This panel closes the window in a vehicle's plastic tail and carries everything the operator touches. Seen from behind, x is from the middle and z from the floor.

The window is 722 mm wide, open below, with its top at z 458 and 55 mm corners. A 23 mm plastic rim surrounds it. The panel lies against the rim from inside, with 4.2 mm tapping screws at x ±372.5, z 180 and 380, and at x ±260 and ±90, z 469.5.

- Stop button M22: 0, 390
- Main switch M36: 130, 390
- Charge socket M36: 130, 280
- Payload socket M36: −130, 280
- Tail lamps 54 × 186 mm: ±315, 334, with M5 studs 103 mm above and below
- Cable grommet, 8 mm hole: 110, 165

Two bumper brackets, 60 mm wide, pass under the panel at x ±275, with their tops at z 150.

A hard slap on the stop button is about 300 N. Rain and sun. 200 a year.

The slap on the stop button decides the material. It lands 80 mm below the nearest screws, and the panel must not give way behind the button. I choose 4 mm aluminium 5052, about thirty times as stiff as ABS of the same thickness.

The outline follows the window with 23 mm added, so it covers the rim's full width: 768 mm wide, with its top at z 481 and 78 mm corners. Its foot is at z 152, 2 mm above the bumper brackets.

All openings are laser cut in one pass, so lamps, switches and sockets line up without a jig. Round holes are 0.5 mm over their threads. The lamp openings are 55 × 187 mm.

The eight screw holes are 5.4 mm. That gives each 4.2 mm screw 0.6 mm of play, because the plastic rim grows more than aluminium in the sun, by about 0.5 mm at the outer screws for 20 K. Black powder coating finishes it.

The part in FreeCAD (millimetres):

```python
"""Rear panel, drawn flat: x is across as seen from behind, y is the height above the floor, and z points outward, with the face that meets the rim at z = 4."""

import FreeCAD as App
import Part
from FreeCAD import Vector

WINDOW_HALF = 361
WINDOW_Z = 458
WINDOW_R = 55
WINDOW_LAND = 23
PANEL_T, PANEL_FOOT = 4, 152
PANEL_SCREWS = [(side * x, z) for side in (1, -1) for x, z in ((372.5, 180), (372.5, 380), (260, 469.5), (90, 469.5))]
TAIL_LAMP_X, TAIL_LAMP_Z, TAIL_LAMP_W, TAIL_LAMP_H, TAIL_LAMP_STUD = 315, 334, 54, 186, 103
PANEL_PARTS = {"Stop button": (0, 390, 22), "Main switch": (130, 390, 36), "Charge socket": (130, 280, 36), "Payload socket": (-130, 280, 36)}  # across, height, thread
BUMPER_Z = 165
EDGE_LEAD_X, EDGE_LEAD_D = 110, 8  # the cable grommet's hole: across and diameter; its height is BUMPER_Z


def rod(d, z0, z1, spots=((0, 0),)):
    return [Part.makeCylinder(d / 2, z1 - z0, Vector(x, y, z0)) for x, y in spots]


def slab(w, h, z0, z1, r, centre=(0, 0)):
    x, y = centre
    box = Part.makeBox(w, h, z1 - z0, Vector(x - w / 2, y - h / 2, z0))
    upright = [e for e in box.Edges if abs(e.CenterOfMass.z - (z0 + z1) / 2) < 1e-3]
    return box.makeFillet(r, upright)


def window(grow, foot, t):
    half, top = WINDOW_HALF + grow, WINDOW_Z + grow
    box = Part.makeBox(2 * half, top - foot, t, Vector(-half, foot, 0))
    corners = [e for e in box.Edges if abs(e.CenterOfMass.z - t / 2) < 1e-3 and abs(e.CenterOfMass.y - top) < 1e-3]
    return box.makeFillet(WINDOW_R + grow, corners)


panel = window(WINDOW_LAND, PANEL_FOOT, PANEL_T)
cuts = rod(5.4, 0, PANEL_T, PANEL_SCREWS)
cuts += rod(EDGE_LEAD_D, 0, PANEL_T, [(EDGE_LEAD_X, BUMPER_Z)])
for x in (TAIL_LAMP_X, -TAIL_LAMP_X):
    cuts.append(slab(TAIL_LAMP_W + 1, TAIL_LAMP_H + 1, 0, PANEL_T, 8, (x, TAIL_LAMP_Z)))
    cuts += rod(5.5, 0, PANEL_T, [(x, TAIL_LAMP_Z + v) for v in (TAIL_LAMP_STUD, -TAIL_LAMP_STUD)])
for x, z, d in PANEL_PARTS.values():
    cuts += rod(d + 0.5, 0, PANEL_T, [(x, z)])

result = panel.cut(cuts)
Part.show(result)
```
